A cabinet door turns on a vertical 6 mm pin that stands 15 mm ahead of the frame's steel deck. This part holds the pin's lower end and rests on the deck's top face. The door weighs 3 kg and sits on a bush 11 mm across on the part's upper face, 4 mm above the deck. When the open door is pushed against its stop, it presses on the pin, 4 mm above the part, with up to about 150 N rearward and 130 N towards the cabinet's centre. From the pin's axis, a frame post stands 15 mm inboard and a side cover 6.8 mm outboard. The deck's outboard edge is 1.8 mm from the axis; from 21 mm behind the axis on, the deck runs out to the cover and is bent down there, with a 4 mm outside radius. The deck has a 6.6 mm hole for a castor's bolt, 9 mm inboard of the axis and 47 mm behind it; the bolt comes from below and ends level with the deck's underside. With the door fully open, its edge comes to 4.8 mm outboard, 7 to 9 mm behind the axis. It is used indoors, and 600 are made each year.

The pin overhangs the deck by 15 mm, so this is a short cantilever: an eye for the pin and a tail to weld down. A flat 4 mm plate in S355 does it without a bend. The door's 30 N at 15 mm bends the 17 mm wide tail to about 10 MPa. The 150 N, some 6 mm above the plate's mid-plane, bends it the other way to about 20 MPa, and the 130 N sideways adds about 10 MPa.

The eye is 12 mm across with a 6.3 mm hole, a free fit for the pin. The tail runs 48 mm back from the axis, which leaves 33 mm on the deck for weld. The weld goes along the rear 27 mm of the outboard side, where the deck reaches past the tail, and the outer 8 mm of the end: inboard the post is only 1.5 mm away, and the castor's bolt hole lies under the rest of the end.

All the extra width goes inboard, to 13.5 mm from the axis and short of the post. Outboard the tail stops at 3.5 mm, so the open door's edge passes with 1.3 mm to spare. The part is laser-cut and tumbled to take the edges off. It is welded bare and zinc-plated with the frame, because zinc in the weld gives off fumes and leaves pores.

The part in CadQuery (millimetres):

```python
"""Lower leaf: it bears the door's weight and its push against the stop. The pin's axis is x = y = 0, the deck's top z = 0; x points outboard, y rearward."""

import cadquery as cq

PLATE_T = 4
RAIL_X = 112.5
HINGE_X = 117
LEAF_W, LEAF_NECK, LEAF_TAIL_L = 12, 9, 48
LEAF_TAIL_W, LOWER_TAIL_W = 8, 17
LEAF_X = RAIL_X + LEAF_TAIL_W  # the tail's outer edge, from the cabinet's centre line
PIN_HOLE = 6.3

tail = LOWER_TAIL_W

outer = LEAF_X - HINGE_X
plate = (
    cq.Workplane("XY")
    .polyline([
        (outer, 0),
        (outer, LEAF_TAIL_L),
        (outer - tail, LEAF_TAIL_L),
        (outer - tail, LEAF_NECK),
        (-LEAF_W / 2, 0),
    ])
    .close()
    .extrude(PLATE_T)
)
leaf = (
    cq.Workplane("XY")
    .circle(LEAF_W / 2)
    .extrude(PLATE_T)
    .union(plate)
    .faces(">Z")
    .workplane(origin=(0, 0, PLATE_T))
    .hole(PIN_HOLE)
)

result = leaf
```
